Behind the bow arm of a toy robot runs a second forearm piece, which starts on an M4 elbow screw and comes forward to press on the back of the bow at an M4 hand screw, its axis turned by 55° from the elbow's. Taking its seat at the elbow as datum, the bow's back face crosses the hand screw's axis 26.6 mm along the arm and 26.5 mm forward. The bow weighs 5 g; flat strips with 4.2 mm holes at 10 mm pitch are in production for the same kit and may be formed, and 30,000 pieces are needed yearly.

The hand lies as far forward as it lies along the arm, so the piece runs flat at the elbow, turns once by 55° and goes straight to the bow. The question is whether a stock strip lands on both screws.

With a 5 mm inside radius starting 6 mm from the elbow hole, the fifth hole of a five-hole strip meets the hand screw within 0.06 mm. An M4 screw has 0.2 mm of play in a 4.2 mm hole. At 15 mm radius the same strip would be 0.9 mm out and would not go on.

The second hole falls partly in the bend and may distort; no screw uses it. The bow's 0.05 N is nothing to a 0.75 mm strip of steel DC01, which takes a set at 105 N mm. The blank is shared with the flat strip, then curved on a multi-slide, tumbled and nickel plated.

CAD program (FreeCAD, mm):

```python
"""Left rear forearm."""

from math import cos, radians, sin, tan

import FreeCAD as App
import Part
from FreeCAD import Vector

PITCH = 10
HOLE = 4.2
T = 0.75  # every sheet piece, gauge
STRIP_W = 9.5
NARROW_W = 14.5
FOREARM_HOLES = 4
FOREARM_BEND = (7, 55, 20)
REAR_BEND_R = 5
FOOT_HOLES = 5


def k_factor(radius):
    return 0.38 if radius <= T else 0.43 if radius <= 3 * T else 0.5


def allowance(angle, radius):
    """The length of flat strip that goes into a bend."""
    return radians(angle) * (radius + k_factor(radius) * T)


def pos(x, y, z):
    return App.Placement(Vector(x, y, z), App.Rotation())


def along(s, bends):
    """The place on a bent strip's underside, s along its blank."""
    place, done = App.Placement(), 0
    for start, angle, radius in bends:
        if s > start:
            used = min(s - start, allowance(angle, radius))
            turn = angle * used / allowance(angle, radius)
            bend = App.Placement(Vector(start - done, 0, radius + T), App.Rotation(Vector(0, 1, 0), -turn))
            place = place * bend * pos(0, 0, -radius - T)
            done = start + used
    return place * pos(s - done, 0, 0)


def side_view(first, last, bends):
    """The section of a bent sheet between two places along its blank."""
    zones = [(start, start + allowance(angle, radius)) for start, angle, radius in bends]
    marks = sorted({first, last, *(s for zone in zones for s in zone)})

    def point(s, height):
        return along(s, bends).multVec(Vector(0, 0, height))

    edges = []
    for height in (0, T):
        for a, b in zip(marks, marks[1:]):
            if (a, b) in zones:
                arc = Part.Arc(point(a, height), point((a + b) / 2, height), point(b, height))
                edges.append(arc.toShape())
            else:
                edges.append(Part.LineSegment(point(a, height), point(b, height)).toShape())
    for s in (first, last):
        edges.append(Part.LineSegment(point(s, 0), point(s, T)).toShape())
    return Part.Face(Part.Wire(Part.sortEdges(edges)[0]))


def bent_strip(holes, bends, width=STRIP_W):
    """A strip along x with round ends about its first and last hole, bent toward +z."""
    section = side_view(holes[0], holes[-1], bends)
    strip = section.translated(Vector(0, -width / 2, 0)).extrude(Vector(0, width, 0))
    ends = []
    for s, way in ((holes[0], -1), (holes[-1], 1)):
        end = Part.makeCylinder(width / 2, T, Vector(0, 0, 0), Vector(0, 0, 1), 180)
        end.Placement = along(s, bends) * App.Placement(Vector(0, 0, 0), App.Rotation(Vector(0, 0, 1), -90 * way))
        ends.append(end)
    strip = strip.multiFuse(ends).removeSplitter()
    for s in holes:
        hole = Part.makeCylinder(HOLE / 2, 4 * T)
        hole.Placement = along(s, bends) * pos(0, 0, -2 * T)
        strip = strip.cut(hole)
    return strip


def row(count, pitch=PITCH, first=0):
    return [first + k * pitch for k in range(count)]


def mate_form(start_gap, end_gap, radius, wrist_hole):
    """A five-hole strip that starts start_gap above a forearm, and at wrist_hole lies end_gap above its last hole.

    Gives its holes and bend.
    """
    start, angle, outer = FOREARM_BEND
    a, half = radians(angle), tan(radians(angle / 2))
    shift = (start_gap * cos(a) - end_gap) / sin(a)
    own_start = start + (outer - radius) * half + shift
    tail = (FOREARM_HOLES - 1) * PITCH - start - allowance(angle, outer)
    own_tail = tail + (outer - radius) * half - shift * cos(a) - start_gap * sin(a)
    behind = wrist_hole * PITCH - own_start - allowance(angle, radius) - own_tail
    return row(FOOT_HOLES), [(own_start + behind, angle, radius)]


LEFT_GAP = NARROW_W + T  # between the left forearm's strips at the elbow
LEFT_REAR_FORM = mate_form(-LEFT_GAP, -2 * T, REAR_BEND_R, 4)

result = bent_strip(*LEFT_REAR_FORM)
Part.show(result)
```
